A flat linear motor has a coil hanging between two rows of magnets. This part carries the outer row and closes its magnetic circuit.

- Datum: the coil's middle
- Magnets on the inner face: two poles 88 x 36 x 12 mm with a cross magnet 88 x 16 x 12 mm between them, 88 x 88.2 mm together, centred; in some motors turned by 90°
- Flux from pole to pole through this part: about 1.9 mWb, an estimate
- The opposite row pulls with about 1.4 kN, from an estimated 0.75 T over two 88 x 36 mm poles
- Support only at the bottom, as the coil comes in from the side and hangs from above: an aluminium spacer 88.9 x 19.05 mm, 45.5 mm long from yoke to yoke, its middle 61.5 mm below the datum, with M6 screws 44 mm apart and a 6 mm dowel between them
- Moving sensors pass 58 mm above the datum
- Clean room, wiped with alcohol
- 280 a year

This plate is a magnetic path first and a bracket second. Mild steel does both. I mill it from flat bar and nickel plate it, so that it can be wiped without rusting.

Thickness follows from the flux: 1.9 mWb through 88.9 x 12.7 mm is about 1.7 T. At 10 mm it would be 2.1 T, where mild steel saturates and the motor loses force.

The same 12.7 mm holds the magnets apart. Their 1.4 kN pull acts 52 mm above the spacer's edge and bends the plate to 1400 x 52/2390, about 30 MPa. That moves the free top in by some 0.05 mm. The spacer bends too and tilts the plate by 1400 x 61.5 x 45.5/(70 000 x 51 200), about 0.0011, which adds 0.12 mm at the top, 108.5 mm above the spacer's middle. Together that is some 0.17 mm.

The plate is 88.9 mm wide, just over the magnets, and 118 mm high, from the spacer's foot to 3 mm above the magnets. That stays 11 mm below the sensors.

Screws in 6.6 mm holes alone would let it shift, so a 6.03 mm hole slips over the dowel. The screw heads are sunk 6.5 mm deep, and the outer edges have 1.5 mm chamfers.

CAD program (build123d, mm):

```python
"""Outer yoke. y is up; the inner face, with the magnets, is on z = 0, and the coil's middle at (0, 0, -22.35)."""

from build123d import *

MOTOR_W = 88.9
YOKE_T = 12.7
YOKE_BOTTOM, YOKE_TOP, YOKE_CHAMFER, SPACER_H, YOKE_SCREW, M6_SINK = -71, 47, 1.5, 19.05, 22, 6.5
DOWEL_SLIP = 6.03
SPACER_V = YOKE_BOTTOM + SPACER_H / 2
CLEARANCE = {3: 3.4, 4: 4.5, 5: 5.5, 6: 6.6, 8: 9, 10: 11}  # ISO 273, medium
COUNTERBORE = {4: 8, 6: 11}
SIDES = (-1, 1)
UP = (0, 0, 1)
RIGHT = (1, 0, 0)
REAR = (0, 1, 0)
BELOW = (Align.CENTER, Align.CENTER, Align.MAX)


def spot(x, y, z, way=UP, across=None):
    """A place on a face that looks along way; holes and screws run the other way."""
    return Location(Plane((x, y, z), x_dir=across or (REAR if way[0] else RIGHT), z_dir=way))


def drill(places, d, depth):
    with Locations(*places):
        Cylinder(d / 2, depth, align=BELOW, mode=Mode.SUBTRACT)


def slab(x0, x1, y0, y1, z0, z1, mode=Mode.ADD):
    with Locations(((x0 + x1) / 2, (y0 + y1) / 2, (z0 + z1) / 2)):
        Box(abs(x1 - x0), abs(y1 - y0), abs(z1 - z0), mode=mode)


screws = [spot(s * YOKE_SCREW, SPACER_V, YOKE_T) for s in SIDES]
with BuildPart() as yoke:
    slab(-MOTOR_W / 2, MOTOR_W / 2, YOKE_BOTTOM, YOKE_TOP, 0, YOKE_T)
    chamfer(yoke.edges().group_by(Axis.Z)[-1], YOKE_CHAMFER)
    drill(screws, CLEARANCE[6], YOKE_T)
    drill(screws, COUNTERBORE[6], M6_SINK)
    drill([spot(0, SPACER_V, YOKE_T)], DOWEL_SLIP, YOKE_T)

result = yoke.part
```
